Nine electrical units of a tote robot, 5.4 kg in all, are to sit on one carrier that rests 10 mm above the chassis floor on four spacers with M6 screws, at x = ±304 and y = ±71 mm from its centre. Each unit has two 3 mm thick ears held by M4 x 8 screws at y = ±68, with the units at x = -266, -196, -130, -80, 72, 122, 172, 226 and 278. A motor crosses the middle with its underside 16.5 mm above the floor, the free floor spans x = ±325 and y = -86 to +85, floor joints give shocks of 3 g, and 300 are needed a year.

Under the motor there are 6.5 mm between the spacers' tops and its housing, so edges folded up are out. A flat plate has to be stiff enough by itself over 608 mm between its screws.

At 4 mm thick and 166 mm wide, steel sags 1.3 mm under plate and units, and about 4 mm at 3 g. The M4 screws stick out 1 mm below, so 5 mm of the gap remain. A 2 mm plate would sag over 8 mm at rest, and its screw tips would touch the floor.

It is laser-cut from S235, 624 x 166 mm, with clearance holes for the four M6 screws. All eighteen M4 threads are tapped straight into the 4 mm, which saves nuts that nobody could reach from below. The top then lies 2.5 mm under the motor.

The part in CadQuery (millimetres):

```python
"""Electrics plate. Its centre, from which the brief measures, lies at x = 0, y = 261; z = 0 is its underside."""

import cadquery as cq

CLEAR = {2: 2.4, 3: 3.4, 4: 4.5, 5: 5.5, 6: 6.6, 8: 9, 10: 11, 12: 13.5}  # ISO 273 medium


def grid(us, vs):
    return [(u, v) for u in us for v in vs]


def about(middle, step):
    return middle - step / 2, middle + step / 2


SHELF_X = 312
SHELF_Y = (178, 344)
SHELF_T = 4
SHELF_MID = sum(SHELF_Y) / 2
SHELF_SCREWS = grid((-304, 304), (190, 332))
UNIT_LENGTH = 150
EAR = 14
DRIVER_X, COMPUTER_X, SAFETY_X, CONVERTER_X, BUSBAR_X, CONTACTOR_X, FUSE_X = (72, -130, -80), -196, -266, 122, 172, 226, 278

UNIT_SCREWS = grid(
    (*DRIVER_X, COMPUTER_X, SAFETY_X, CONVERTER_X, BUSBAR_X, CONTACTOR_X, FUSE_X),
    about(SHELF_MID, UNIT_LENGTH - EAR),
)


def make_electrics_plate():
    plate = (
        cq.Workplane("XY")
        .box(2 * SHELF_X, SHELF_Y[1] - SHELF_Y[0], SHELF_T, centered=(True, True, False))
        .edges("|Z")
        .fillet(5)
        .translate((0, SHELF_MID, 0))
    )
    plate = (
        plate.faces(">Z")
        .workplane(origin=(0, 0, 0))
        .pushPoints(SHELF_SCREWS)
        .hole(CLEAR[6])
    )
    # A thread right through, drawn at its major diameter.
    return (
        plate.faces(">Z")
        .workplane(origin=(0, 0, 0))
        .pushPoints(UNIT_SCREWS)
        .hole(4)
    )


result = make_electrics_plate()
```
